This part carries a desk robot's nodding head and the servo that nods it. Datum: the middle of the neck servo, on its vertical shaft.

It sits on a strap 23 mm wide whose round top is 27 mm up; four M3 screws on a 14 mm circle go through both into a horn at 18.6 mm. The head turns ±27° about an axis 65 mm up and 3 mm forward. Its Ø7 spigots end 71.1 mm either side, each with a Ø7 washer, a shoulder screw Ø3.95 x 6 and a Ø8 washer under the screw's head; both washers are 0.5 mm thick. Widths scatter by ±0.55 mm.

The pitch servo's shaft lies across, 64 mm up and 48 behind. Its case hangs 35 mm below that, 25 mm deep and 34 across, with the crank on the left. A rib 14 mm wide stands 1 mm out of its left side. Four M2 screws hold it, 10.25 mm before and behind the shaft: two on the left, 29 mm below the shaft, and two on the right, 32.75 mm below. Stops: a beak on the head lands at 48 mm up, 26 to 30 mm back and 8 to 18 mm left; a lobe on the crank at 70.5 mm, behind the shaft.

The link pulls the head with up to 123 N at stall, a third of that in use. Stay within 100 mm of the shaft. 50 a year.

All the link's force runs in a loop from servo to head and back through this part, so plate, servo seat and arms are one piece. It is printed in PETG, nearly solid, with the band that joins the arms on the bed. The layers then run along the arms.

The arms are 154 mm apart outside and 7.5 x 11 mm at the pivots, and thicken inward toward the stem. On the link's side a 6 mm cheek ties the stem to the tail. I estimate that one corner of it sees 22 N/mm² across the layers at stall, where 17 is safe, so the design relies on the torque limit; to be tested.

The pivots are reamed to 4 mm in line. On the left a 5.2 mm wall locates the head with 0.3 mm of play. On the right the wall is 3.9 mm, so the screw floats 0.8 mm each way and takes up the scatter. Open cradles hold the spigots while the screws go in. The back corners are rounded 46 mm, which keeps the sweep to 85 mm.

The model, in CadQuery:

```python
"""Yoke."""

import cadquery as cq

PIVOT_Y, PIVOT_Z = -3, 65  # head pivots, from the middle of the neck servo
SHAFT_Y, SHAFT_Z = 48, 64  # pitch servo's shaft, likewise
SLIP = 0.2
M3_CLEAR = 3.4
M2_CLEAR = 2.3
M2_BORE = 4.6
HORN_SCREW = 6
WASHER_D = 7
WASHER_T = 0.5
SERVO_W = 25
SERVO_TAIL = 35
SERVO_H = 34
RIB_W = 14
HORN_D = 20
HORN_PCD = 14
OVER_DISCS = 37.25  # the ST3215 over horn and idler
HORN_FACE = OVER_DISCS / 2
CENTRE_BORE = 6.2
HORN_GRIP = 3.5
CASE_X = 10.25
CASE_Y_TOP = 29
CASE_Y_BOTTOM = 32.75
SLEEVE_WALL = 2.5
SLEEVE_TOP = SERVO_H / 2 + SLEEVE_WALL
STRAP_W = 23
STEM_BLEND = 6
NECK_STRAP_END = 27
PLATE_FOOT, PLATE_TOP, PLATE_BOSS, WING_W, WING_DEPTH, WING_ROUND, PLATE_SCREW = 20.5, 33.5, 27, 54, 13, 2, 14
TAIL_W, TAIL_BEND, TAIL_END, HEEL_Z, HEEL_ROUND, TAIL_TOP = 39, 32, 69, 27, 10, 38
HEEL_SEAM_AT, HEEL_SEAM = (66.5, 28.5), 1.6
SEAT_WALL, SEAT_TOP, SEAT_BLEND = 3.3, 48, 9
YOKE_W, YOKE_ARM, YOKE_H, YOKE_ROUND, YOKE_FLARE, YOKE_EDGE = 154, 7.5, 11, 46, 21, 0.8
YOKE_INSIDE_ROUND = 50  # the arms thicken toward the stem
CHEEK_T, CHEEK_FROM, CHEEK_TO, CHEEK_KNEE, CHEEK_Z, CHEEK_TOP, CHEEK_BLEND = 6, 22, 64, 47, 39.5, 61, 10
PIVOT_BORE = 4
SHOULDER_L = 6
END_PLAY = 0.1
BOSS_PLAY = 0.2
PIVOT_FLOAT, RELIEF_D = 0.8, 8.8  # in the right arm the shoulder slides each way, to take up the widths of yoke and head
CRADLE_LEAN = 35  # the cradles in the arms open upward and forward
SWING_ROOM = 0.4
BEAK_FROM = 8
POST_FRONT = 26
SIDES = (-1, 1)


def block(xs, ys, zs):
    return cq.Workplane(origin=(min(xs), min(ys), min(zs))).box(
        *(abs(b - a) for a, b in (xs, ys, zs)), centered=False
    )


def round_edge(body, middle, radius):
    """Fillet the edge whose middle is at the given point."""
    return body.edges(cq.selectors.NearestToPointSelector(middle)).fillet(radius)


PLATE_SEAT = HORN_FACE + HORN_GRIP + PLATE_SCREW - HORN_SCREW
PIVOT_SEAT = YOKE_W / 2 + END_PLAY + WASHER_T
CRADLE_DEPTH = {s: YOKE_ARM + WASHER_T + END_PLAY + play - SHOULDER_L for s, play in zip(SIDES, (PIVOT_FLOAT, BOSS_PLAY))}
BAND_TOP, STEM_INSIDE, HUB_BACK = PIVOT_Z + YOKE_H / 2, SHAFT_Y + SERVO_W / 2 + SLIP, SHAFT_Y + HORN_D / 2 + 2 * SWING_ROOM


def fork():
    """The yoke's stem, which flares into a band round the back of the head, and the two arms."""
    arm, low = YOKE_W / 2 - YOKE_ARM, PIVOT_Z - YOKE_H / 2
    room = (  # beside the crank the band comes forward to its hub
        cq.Workplane("XY", origin=(0, 0, TAIL_TOP))
        .polyline([(-arm, PIVOT_Y), (arm, PIVOT_Y), (arm, HUB_BACK), (SERVO_H / 2, HUB_BACK), (SERVO_H / 2, STEM_INSIDE), (-arm, STEM_INSIDE)])
        .close()
        .extrude(BAND_TOP - TAIL_TOP)
        .edges("|Z")
        .filter(lambda e: e.Center().y > 0 and abs(e.Center().x) > SERVO_H)
        .fillet(YOKE_INSIDE_ROUND)
    )
    under = (
        block((TAIL_W / 2, YOKE_W), (-YOKE_W, YOKE_W), (0, low))
        .edges("|Y and <X and >Z")
        .fillet(YOKE_FLARE)
    )
    body = (
        block((-YOKE_W / 2, YOKE_W / 2), (PIVOT_Y, TAIL_END), (TAIL_TOP, BAND_TOP))
        .edges("|Z and >Y")
        .fillet(YOKE_ROUND)
        .cut(room)
        .cut(under)
        .cut(under.mirror("YZ"))
    )
    for s in SIDES:
        tip = (
            cq.Workplane("YZ", origin=(s * YOKE_W / 2, PIVOT_Y, PIVOT_Z))
            .moveTo(0, -YOKE_H / 2)
            .threePointArc((-YOKE_H / 2, 0), (0, YOKE_H / 2))
            .close()
            .extrude(-s * YOKE_ARM)
        )
        body = body.union(tip)
    r = WASHER_D / 2 + SLIP
    for s in SIDES:  # a cradle carries the head's spigot and catches the inner washer
        cradle = (
            cq.Workplane("YZ", origin=(s * arm, PIVOT_Y, PIVOT_Z))
            .transformed(rotate=(0, 0, CRADLE_LEAN))
            .moveTo(-r, YOKE_H)
            .lineTo(-r, 0)
            .threePointArc((0, -r), (r, 0))
            .lineTo(r, YOKE_H)
            .close()
            .extrude(s * CRADLE_DEPTH[s])
        )
        pivot = (
            cq.Workplane("YZ", origin=(s * PIVOT_SEAT, PIVOT_Y, PIVOT_Z))
            .circle(PIVOT_BORE / 2)
            .extrude(-s * YOKE_ARM)
        )
        body = body.cut(cradle).cut(pivot)
    return body


floor, wall, back, lane = SHAFT_Z - SERVO_TAIL, SHAFT_Y - SERVO_W / 2 - SLIP, STEM_INSIDE, HORN_FACE - SWING_ROOM

# the tail, with the wall that the pitch servo stands against
part = (
    cq.Workplane("YZ")
    .polyline([
        (0, PLATE_FOOT), (TAIL_BEND, PLATE_FOOT), (TAIL_END, HEEL_Z), (TAIL_END, SEAT_TOP), (back, SEAT_TOP), (back, TAIL_TOP), (wall, TAIL_TOP),
        (wall, SEAT_TOP), (wall - SEAT_WALL, SEAT_TOP), (wall - SEAT_WALL, PLATE_TOP), (0, PLATE_TOP),
    ])
    .close()
    .extrude(TAIL_W / 2, both=True)
)
for y, z, radius in ((wall - SEAT_WALL, PLATE_TOP, SEAT_BLEND), (back, TAIL_TOP, STEM_BLEND), (TAIL_END, HEEL_Z, HEEL_ROUND), (TAIL_BEND, PLATE_FOOT, TAIL_W)):
    part = round_edge(part, (0, y, z), radius)
# seam across the heel
part = part.cut(cq.Workplane("XY", origin=(0, *HEEL_SEAM_AT)).box(2 * TAIL_W, HEEL_SEAM, HEEL_SEAM))

part = part.union(block((BEAK_FROM, lane), (POST_FRONT, wall), (PLATE_TOP, SEAT_TOP)))  # post for the head's beak
part = part.cut(block((lane, TAIL_W), (POST_FRONT, wall), (TAIL_TOP, SEAT_TOP)))  # room for the crank

wings = (
    cq.Workplane("XY", origin=(0, 0, PLATE_FOOT))
    .box(WING_W, WING_DEPTH, PLATE_TOP - PLATE_FOOT, centered=(True, True, False))
    .edges("|Z")
    .fillet(WING_ROUND)
)
boss = cq.Workplane("XY", origin=(0, 0, NECK_STRAP_END)).circle(PLATE_BOSS / 2).extrude(PLATE_TOP - NECK_STRAP_END)
part = part.union(wings).union(boss).union(fork())
part = part.edges(">Z and >Y").fillet(YOKE_EDGE)  # runs round the arms and down to the heel

# relief behind the floating pivot's outer washer
part = part.cut(
    cq.Workplane("YZ", origin=(-PIVOT_SEAT, PIVOT_Y, PIVOT_Z)).circle(RELIEF_D / 2).extrude(WASHER_T + PIVOT_FLOAT)
)

# on the link's side a thick cheek ties the stem to the tail
cheek = (
    cq.Workplane("YZ", origin=(SERVO_H / 2, 0, 0))
    .polyline([
        (CHEEK_FROM, floor), (CHEEK_TO, floor), (CHEEK_TO, BAND_TOP), (HUB_BACK, BAND_TOP), (HUB_BACK, CHEEK_TOP), (CHEEK_KNEE, CHEEK_Z),
        (wall - SEAT_WALL, CHEEK_Z), (CHEEK_FROM, PLATE_TOP),
    ])
    .close()
    .extrude(CHEEK_T)
)
for y, z in ((CHEEK_KNEE, CHEEK_Z), (HUB_BACK, CHEEK_TOP)):
    cheek = round_edge(cheek, (SERVO_H / 2 + CHEEK_T / 2, y, z), CHEEK_BLEND)
part = part.union(cheek)

# saddle for the strap
saddle_r = STRAP_W / 2 + SLIP
part = part.cut(
    cq.Workplane("XY", origin=(0, 0, PLATE_FOOT))
    .moveTo(-saddle_r, 0)
    .lineTo(-saddle_r, -STRAP_W)
    .lineTo(saddle_r, -STRAP_W)
    .lineTo(saddle_r, 0)
    .threePointArc((0, saddle_r), (-saddle_r, 0))
    .close()
    .extrude(NECK_STRAP_END - PLATE_FOOT)
)

# the four M3 screws of the horn, on their 14 mm circle
plate_screws = cq.Workplane("XY", origin=(0, 0, PLATE_SEAT)).polarArray(HORN_PCD / 2, 45, 360, 4)
part = part.cut(plate_screws.circle(M3_CLEAR / 2).extrude(-PLATE_SCREW))
part = part.cut(plate_screws.circle(CENTRE_BORE / 2).extrude(PLATE_TOP - NECK_STRAP_END))

# pocket for the pitch servo's tail, with a groove for its rib
part = part.cut(block((-SERVO_H / 2 - SLIP, SERVO_H / 2), (wall, back), (floor, SEAT_TOP)))
part = part.cut(block((0, lane), (SHAFT_Y - RIB_W / 2 - SLIP, SHAFT_Y + RIB_W / 2 + SLIP), (floor, BAND_TOP)))

for s, case_y in zip(SIDES, (CASE_Y_BOTTOM, CASE_Y_TOP)):
    part = part.cut(
        cq.Workplane("YZ", origin=(s * SLEEVE_TOP, SHAFT_Y, SHAFT_Z - case_y))
        .pushPoints([(-CASE_X, 0), (CASE_X, 0)])
        .circle(M2_CLEAR / 2)
        .extrude(-s * (SLEEVE_WALL + SLIP))
    )
part = part.cut(
    cq.Workplane("YZ", origin=(SLEEVE_TOP, SHAFT_Y, SHAFT_Z - CASE_Y_TOP))
    .pushPoints([(-CASE_X, 0), (CASE_X, 0)])
    .circle(M2_BORE / 2)
    .extrude(CHEEK_T)
)

result = part
```
